We need the piece between the load cell and upper grip of a 10 kN tensile tester. Grips are changed often; the operator turns the upper one into line and locks it by hand.

Heights count from the grip's cross pin, which runs left to right. From below comes the grip's stem, 19.95 mm thick, reaching up to +12 mm. The pin is 9.95 mm thick, with a spring clip 48 mm from its head. A 40 mm check nut on the stem tightens upwards against your part at -30 mm.

From above comes the cell's stud: a collar at +45.5 mm, M12 thread below it, then a plain tail 10.28 mm thick from +29 to +15 mm. A clamp lever, M6 x 20, presses on this tail from the front.

Pull 10 kN; push if the grips collide, an estimated 14.2 kN. Dry laboratory, 150 a year.

A threaded stud alone would let the grip tilt, so the coupling is centred on the stud's plain tail. The seat is reamed to 10.32 mm, 0.04 mm over the tail. That size also suits an M12 thread's core, so the tail passes through the 16 mm of thread above. Turning the coupling on this thread lines the grips up, and the lever locks it.

The body is 46 mm square and 75 mm high. The width leaves room for the pin's clip at 48 mm, and lets the lever's 20 mm stud reach the tail with 2 mm to spare.

Beside the 20 mm socket, the pin bears on 13 mm of wall at each side: 10,000 / (2 x 13 x 10) = 38 MPa. A collision goes through the check nut into the end face and spares the pin.

The stress is low, but the pin hole and thread wear, hence tempered 42CrMo4, milled and chrome plated.

CAD program (CadQuery, mm):

```python
"""Coupling. Heights count from the floor under the tester; the grip's cross pin lies at z = 1090."""

import cadquery as cq

COUPLING_W, COUPLING_TOP, CLAMP_Z = 46, 1135, 1117
TAIL_BORE = 10.32
TAIL_Z = (1105, 1119)
GRIP_BASES = (726, 1054)
STEM_D = 20
NUT_ROOM = 6
PIN_DROP = 36
PIN_D = 10
SOCKET_DEPTH = 44

BOTTOM = GRIP_BASES[1] + NUT_ROOM


def grip_socket(body):
    """The socket and pin hole that take a grip's stem."""
    pin = (
        cq.Workplane("YZ", origin=(0, 0, GRIP_BASES[1] + PIN_DROP))
        .circle(PIN_D / 2)
        .extrude(COUPLING_W, both=True)
    )
    return body.faces("<Z").workplane().hole(STEM_D, SOCKET_DEPTH).cut(pin)


part = (
    cq.Workplane("XY", origin=(0, 0, BOTTOM))
    .box(COUPLING_W, COUPLING_W, COUPLING_TOP - BOTTOM, centered=(True, True, False))
    .edges("|Z")
    .chamfer(2)
)
part = grip_socket(part)
part = part.faces(">Z").workplane().cboreHole(TAIL_BORE, 12, COUPLING_TOP - TAIL_Z[1])

clamp_hole = (
    cq.Workplane("XZ", origin=(0, -COUPLING_W / 2, CLAMP_Z))
    .circle(6 / 2)
    .extrude(-COUPLING_W / 2)
)
result = part.cut(clamp_hole)
```
